Between a blower's outlet flange and the damper bolted to it, a seal must keep oily air from blowing out into the workshop when the damper is nearly shut and the pressure reaches 2.3 kPa. Both welded and painted frames measure 456 x 370 mm outside, and the blower's opening is 350 x 264 mm; from the centre of that opening, ten M10 bolts pass at 202.5 mm to each side, at heights of -160, 0 and 160, and at 67.5 mm to each side, at heights of -160 and 160. The joint is drawn up to a gap of 2.5 mm, stays closed for years, and is made 120 times a year.

Welded frames are never quite flat, so the seal has to fill their hollows as well as stop oil. I use 3 mm nitrile sheet, which stands up to mineral oil. Drawn up to 2.5 mm it is squeezed by 0.5 / 3 = 17%.

It covers the full face of the flanges, 456 x 370 mm with a 350 x 264 mm window. That puts the bolts through the rubber: ten 11 mm holes hold it in place while the damper is offered up, and at least 22 mm of rubber lies between the air and each hole, so the bolts need no seals of their own. A narrow strip inside the bolts would let the flanges tip as they are tightened.

The window matches the blower's opening, so no rubber stands in the air. A steel-rule die cuts outline, window and holes in one stroke, and costs little enough for 120 a year.

CAD program (build123d, mm):

```python
"""Outlet gasket."""

from build123d import *

CORNER_R = 3
SCROLL_H = 270
SCROLL_T = 3
OUTLET_H = SCROLL_H - 2 * SCROLL_T
OUTLET_W = 350
OUTLET_FLANGE_W = 456
OUTLET_FLANGE_H = 370
OUTLET_BOLT_PITCH, OUTLET_BOLT_Z = 135, 160
SIDE_BOLTS = [(u * 1.5 * OUTLET_BOLT_PITCH, v * OUTLET_BOLT_Z) for u in (-1, 1) for v in (-1, 0, 1)]
CROSS_BOLTS = [(u * 0.5 * OUTLET_BOLT_PITCH, v * OUTLET_BOLT_Z) for u in (-1, 1) for v in (-1, 1)]
FLANGE_GASKET_T = 3
CLEAR = {3: 3.4, 4: 4.5, 5: 5.5, 6: 6.6, 8: 9, 10: 11}
CUT = Mode.SUBTRACT


def circles(plane, places, d):
    with BuildSketch(plane) as sketch:
        with Locations(*places):
            Circle(d / 2)
    return sketch.sketch


def rectangles(plane, places, w, h, r=0):
    with BuildSketch(plane) as sketch:
        with Locations(*places):
            RectangleRounded(w, h, r) if r else Rectangle(w, h)
    return sketch.sketch


def drill(plane, places, d, reach=10):
    """Round holes through all that lies within reach of the plane."""
    extrude(circles(plane, places, d), reach, both=True, mode=CUT)


def window(plane, places, w, h, r=0, reach=20):
    extrude(rectangles(plane, places, w, h, r), reach, both=True, mode=CUT)


t = FLANGE_GASKET_T

with BuildPart() as piece:
    extrude(rectangles(Plane.XY, [(0, 0)], OUTLET_FLANGE_W, OUTLET_FLANGE_H, CORNER_R), t)
    window(Plane.XY, [(0, 0)], OUTLET_W, OUTLET_H)
    drill(Plane.XY, SIDE_BOLTS + CROSS_BOLTS, CLEAR[10])

result = piece.part
```
